Design the ground rail for one side of a 70 kg spraying drone. Two 28 mm tubular legs stand on it, 214 mm to either side of its middle and leaning 12° inward; their ends can be shaped to suit it. A rubber foot, 48 mm across, wraps the rail for 42 mm to each side of every leg's axis. The rail's axis runs level, 24 mm above the ground.

In a hard landing of twice the full weight, this side takes 687 N, and a stone may put all of it midway between the legs. The rail meets mud, fertiliser and pesticide. Production is 4,000 rails a year.

A landing on a stone is the worst case. Between legs 428 mm apart, the moment is 687 × 0.428 / 4 = 74 N m. A round tube of 25 × 2 mm has a section modulus of 770 mm³, so it sees about 95 MPa.

That peak lies midway, away from the legs' welds, where the 6061-T6 keeps its strength. A round rail also lets each leaning leg be coped with a plain hole saw.

The length is 512 mm: 428 mm between the legs and 42 mm beyond each, so the feet are supported to their ends. The tube's underside stands 11.5 mm above the ground, which leaves room for the rubber. Sawing needs no special tool. Both ends have 0.5 mm chamfers inside and outside, and powder coating follows welding so that it covers the joints.

The coat doesn't reach far into the 21 mm bore, and through open ends mud, fertiliser and pesticide would get in and lie against bare metal. So a push-in plastic plug for 25 × 2 mm tube shuts each end. It is fitted after coating and set in neutral-cure silicone, because liquid can creep past its ribs alone.

CAD program (CadQuery, mm):

```python
"""Skid. A plastic plug, fitted after coating, shuts each end."""

import cadquery as cq

FRONT, REAR = 0, 1
PIN_Y = (-282, 222)
LEG_Y = 38
SKID_D = 25
SKID_WALL = 2
SKID_CHAMFER = 0.5
FOOT_HALF = 42
SKID_HALF = (PIN_Y[REAR] - PIN_Y[FRONT]) / 2 - LEG_Y + FOOT_HALF

skid = (
    cq.Workplane("XY", origin=(0, 0, -SKID_HALF))
    .circle(SKID_D / 2)
    .circle(SKID_D / 2 - SKID_WALL)
    .extrude(2 * SKID_HALF)
    .edges("%CIRCLE")
    .chamfer(SKID_CHAMFER)
)

result = skid
```
